- Barrel and mount of a 16 mm bore air cylinder; 5,000 a year.
- A 10.2 mm piston pack travels 35.6 mm between stops 12.7 mm from the front face and 8.5 mm from the rear.
- Each end takes a plug: 16.7 mm flange 1.6 mm thick, 30° cone, 15.9 mm spigot. Its O-ring lies 5 to 6.5 mm from the end. A DIN 472 17 x 1 ring holds it, outer face 1.2 mm in. Spigots end 7.9 mm (front) and 7.3 mm (rear) from their ends.
- Bolts by either end to 30 mm square plates, without overhang: four screws on a 20 mm square, M4 into it or M3 through.
- Two M5 x 0.8 fittings on one face; studs enter 3.5 mm. Taps need 3 pitches beyond full thread.
- Two round 4 mm magnetic switches on any other face, inside the outline, adjustable lengthwise.
- 15 bar proof; 700 N landing load on either plug.

The switches need undercut grooves along three faces, so I extrude the section in 6063-T6, which also lets the magnet's field through. Grooves 4.2 mm round, behind 3 mm mouths, hold the switches 1 mm under the face.

The stack of stops, travel and piston makes the length 67 mm. A 29 mm square stays inside the plates. The bore runs through so that it can be reamed and honed, then hard anodised against wear. Each mouth is 17 mm, with a 30° cone to lead the seals in. The 17.8 mm ring groove bears 700 N on about 21 mm², or 33 MPa.

The wall over the bore is 6.5 mm. A 6 mm port pocket gives 3.6 mm of full thread plus room for the tap. A 1 mm feed hole, 8.2 mm from each end, enters inboard of the O-ring.

Four 3.5 mm holes pass M3 screws. Their ends are counterbored 6.5 mm for the heads and tapped M4 below, with 7 mm of full thread.

CAD program (CadQuery, mm):

```python
"""Body. Front face at z = 0, ports toward +Y."""

import math
import cadquery as cq

BORE = 16
LEAD_IN = 0.3
SEAT_ANGLE = 30  # cones that lead the seals in and seat each closure
SEAT_SLOPE = math.tan(math.radians(SEAT_ANGLE))
TAP_LEAD = 1.5  # pitches of unfinished thread on a bottoming tap
TAP_ROOM = 1.5  # pitches of hole under its tip
BODY_L = 67
BODY_W = 29
CORNER_D = 38
SWITCH_D = 4.2  # grooves for round 4 mm position switches
SWITCH_MOUTH = 3
SWITCH_PITCH = 7
SWITCH_DEPTH = 3
SWITCH_FACES = (0, 180, 270)
MOUNT_PITCH = 20
COUNTERBORE_D = 6.5
COUNTERBORE_DEPTH = 4
MOUNT_THREAD_D, MOUNT_THREAD_PITCH = 4, 0.7  # M4
MOUNT_THREAD_L = 7  # full thread
MOUNT_TAPPED_L = MOUNT_THREAD_L + TAP_LEAD * MOUNT_THREAD_PITCH
THROUGH_D = 3.5  # passes an M3 bolt
PORT_FROM_END = 7.5
PORT_D, PORT_PITCH = 5, 0.8  # M5 x 0.8 for gasket-sealed fittings
PORT_THREAD_L = 3.6  # full thread: a 4 mm stud enters 3.5 under its gasket
PORT_TAPPED_L = PORT_THREAD_L + TAP_LEAD * PORT_PITCH
PORT_CORE_D = PORT_D - PORT_PITCH
PORT_DEPTH = PORT_TAPPED_L + TAP_ROOM * PORT_PITCH
FEED_D = 1
FEED_OFFSET = 0.7  # inboard of the port's centre, between the O-ring and the piston's end of travel
PORT_Z = (PORT_FROM_END, BODY_L - PORT_FROM_END)
FEED_Z = (PORT_Z[0] + FEED_OFFSET, PORT_Z[1] - FEED_OFFSET)
MOUTH_D = 17
MOUTH_LEAD_L = 0.5  # leads the seals and the squeezed ring in
MOUTH_LEAD_D = MOUTH_D + 2 * MOUTH_LEAD_L * SEAT_SLOPE
RING_FROM_END = 1.2
RING_GROOVE_D = 17.8
RING_GROOVE_W = 1.1
RING_EASE_D = MOUTH_D + 2 * LEAD_IN * SEAT_SLOPE  # the groove's unloaded edge is eased for the seals
RING_T = 1
CLOSURE_FROM_END = RING_FROM_END + RING_T
FLANGE_T = 1.6
SEAT_L = (MOUTH_D - BORE) / 2 / SEAT_SLOPE
MOUTH_DEPTH = CLOSURE_FROM_END + FLANGE_T


def revolved(*corners):
    """A round feature, from the (diameter, z) corners of its half section."""
    return (
        cq.Workplane("XZ")
        .polyline([(d / 2, z) for d, z in corners])
        .close()
        .revolve(360, (0, 0, 0), (0, 1, 0))
    )


def body_blank():
    """The extrusion without its bore: a square with round corners and six switch grooves."""
    blank = (
        cq.Workplane("XY")
        .rect(BODY_W, BODY_W)
        .extrude(BODY_L)
        .intersect(cq.Workplane("XY").circle(CORNER_D / 2).extrude(BODY_L))
    )
    sides = [side * SWITCH_PITCH / 2 for side in (-1, 1)]
    grooves = (
        cq.Workplane("XY")
        .pushPoints([(BODY_W / 2 - SWITCH_DEPTH, y) for y in sides])
        .circle(SWITCH_D / 2)
        .extrude(BODY_L)
    )
    mouths = (
        cq.Workplane("XY")
        .pushPoints([(BODY_W / 2, y) for y in sides])
        .rect(2 * SWITCH_DEPTH, SWITCH_MOUTH)
        .extrude(BODY_L)
    )
    grooves = grooves.union(mouths)
    for angle in SWITCH_FACES:
        blank = blank.cut(grooves.rotate((0, 0, 0), (0, 0, 1), angle))
    return blank


seat_end, groove_end = MOUTH_DEPTH + SEAT_L, RING_FROM_END + RING_GROOVE_W
mouth = [(0, 0), (MOUTH_LEAD_D, 0), (MOUTH_D, MOUTH_LEAD_L), (MOUTH_D, MOUTH_DEPTH), (BORE, seat_end), (0, seat_end)]
ring_groove = [
    (MOUTH_D, RING_FROM_END), (RING_GROOVE_D, RING_FROM_END), (RING_GROOVE_D, groove_end), (RING_EASE_D, groove_end), (MOUTH_D, groove_end + LEAD_IN),
]
body = body_blank().cut(cq.Workplane("XY").circle(BORE / 2).extrude(BODY_L))

# The rear end repeats the front end
for face, inward in ((0, 1), (BODY_L, -1)):
    for corners in (mouth, ring_groove):
        body = body.cut(revolved(*[(d, face + inward * depth) for d, depth in corners]))
    end = cq.Workplane(cq.Plane((0, 0, face), (1, 0, 0), (0, 0, -inward)))
    body = (
        body.copyWorkplane(end)
        .rarray(MOUNT_PITCH, MOUNT_PITCH, 2, 2)
        .cboreHole(MOUNT_THREAD_D, COUNTERBORE_D, COUNTERBORE_DEPTH, COUNTERBORE_DEPTH + MOUNT_TAPPED_L)
    )
body = (
    body.copyWorkplane(cq.Workplane("XY", origin=(0, 0, BODY_L)))
    .rarray(MOUNT_PITCH, MOUNT_PITCH, 2, 2)
    .hole(THROUGH_D)
)

# Ports, each with a feed hole into its chamber
port_face = cq.Workplane("ZX", origin=(0, BODY_W / 2, 0))
body = (
    body.copyWorkplane(port_face)
    .pushPoints([(z, 0) for z in PORT_Z])
    .cboreHole(PORT_CORE_D, PORT_D, PORT_TAPPED_L, PORT_DEPTH)
)
body = (
    body.copyWorkplane(port_face)
    .pushPoints([(z, 0) for z in FEED_Z])
    .hole(FEED_D, BODY_W / 2)
)

result = body
```
